This is the stationary ring of a sealed ball bearing that swivels up to 5° in a 62 mm spherical seat and is held there by friction. All positions run from the ball plane. Nine 9.525 mm balls run inside it on a 46 mm circle and load it with 11.2 kN at rest. Grease comes from a groove in the seat, 2.2 to 5.8 mm behind the plane. The ring enters its housing edgewise through notches 22 mm wide. On each side it holds a seal: a flat washer 54.3 mm across and 0.3 mm thick, lying 6.5 mm out, then a 0.8 mm rubber ring 54.6 mm across that needs 10 to 25% squeeze, then a washer whose rim is rolled out to a bead 56.2 mm across and 1.3 mm wide. We need 20,000 a year.

Rolling contact calls for hardened 100Cr6. The ring is turned from tube, drilled and grooved soft, then hardened and ground on the sphere and raceway.

The sphere is up to 0.005 mm over the seat, enough for friction to hold it. At 19 mm wide, it passes the notches with 1.5 mm each side. The raceway has a 5 mm radius and is 1.8 mm deep in a 52 mm bore, so its shoulders take thrust. About 3.2 mm of steel remains behind it.

Two 1.5 mm grease holes sit 5.15 mm behind the plane, in the free strip between raceway and seal. That is also the rear side of the seat's groove, so tilting moves one hole further into it.

Each seal pocket is a 54.4 mm counterbore with a ledge 0.95 mm above its floor. Less the 0.3 mm washer, that leaves 0.65 mm for the rubber, a squeeze of 19%. Above the ledge, a 55.2 mm mouth opens into the 56.2 mm groove for the bead.

The model, in build123d:

```python
"""Outer ring."""

from build123d import *

SPHERE_D = 62
OUTER_WIDTH = 19
OUTER_FACE_D = 58.6
SEAT_GRIP = 0.005
OUTER_BORE = 52
GREASE_HOLE, GREASE_HOLE_Z = 1.5, 5.15  # between raceway and seal, at the rear side of the seat's groove
BALL_D = 9.525
PITCH_D = 46
OUTER_GROOVE_R = 5
SHEET = 0.3
SEAL_MOUTH = 55.2
SEAL_BORE, SEAL_STEP, SEAL_GROOVE_D, SEAL_GROOVE_WIDTH = 54.4, 6.5, 56.2, 1.3
RUBBER = 0.8
SQUEEZE = 0.15
OUTER_TRACK_R = (PITCH_D + BALL_D) / 2
LEDGE_Z = SEAL_STEP + SHEET + RUBBER - SQUEEZE
STANDING = (Align.CENTER, Align.CENTER, Align.MIN)

half = OUTER_WIDTH / 2
with BuildPart() as ring:
    with BuildSketch(Plane.XZ):
        Circle((SPHERE_D + SEAT_GRIP) / 2)
        Polygon((OUTER_BORE / 2, half), (OUTER_BORE / 2, -half), (OUTER_FACE_D / 2, -half), (OUTER_FACE_D / 2 + half, 0), (OUTER_FACE_D / 2, half),
                align=None, mode=Mode.INTERSECT)
        with Locations((OUTER_TRACK_R - OUTER_GROOVE_R, 0)):
            Circle(OUTER_GROOVE_R, mode=Mode.SUBTRACT)
    revolve(axis=Axis.Z)
    # seal seats: a step for washer and rubber, then a ledge that leads the curl into its groove
    for side in (Plane.XY, -Plane.XY):
        with Locations(side.offset(SEAL_STEP)):
            Cylinder(SEAL_BORE / 2, OUTER_WIDTH, align=STANDING, mode=Mode.SUBTRACT)
        with Locations(side.offset(LEDGE_Z)):
            Cylinder(SEAL_MOUTH / 2, OUTER_WIDTH, align=STANDING, mode=Mode.SUBTRACT)
            Cylinder(SEAL_GROOVE_D / 2, SEAL_GROOVE_WIDTH, align=STANDING, mode=Mode.SUBTRACT)
    with Locations((0, 0, -GREASE_HOLE_Z)):
        Cylinder(GREASE_HOLE / 2, SPHERE_D, rotation=(0, 90, 0), mode=Mode.SUBTRACT)

result = ring.part
```
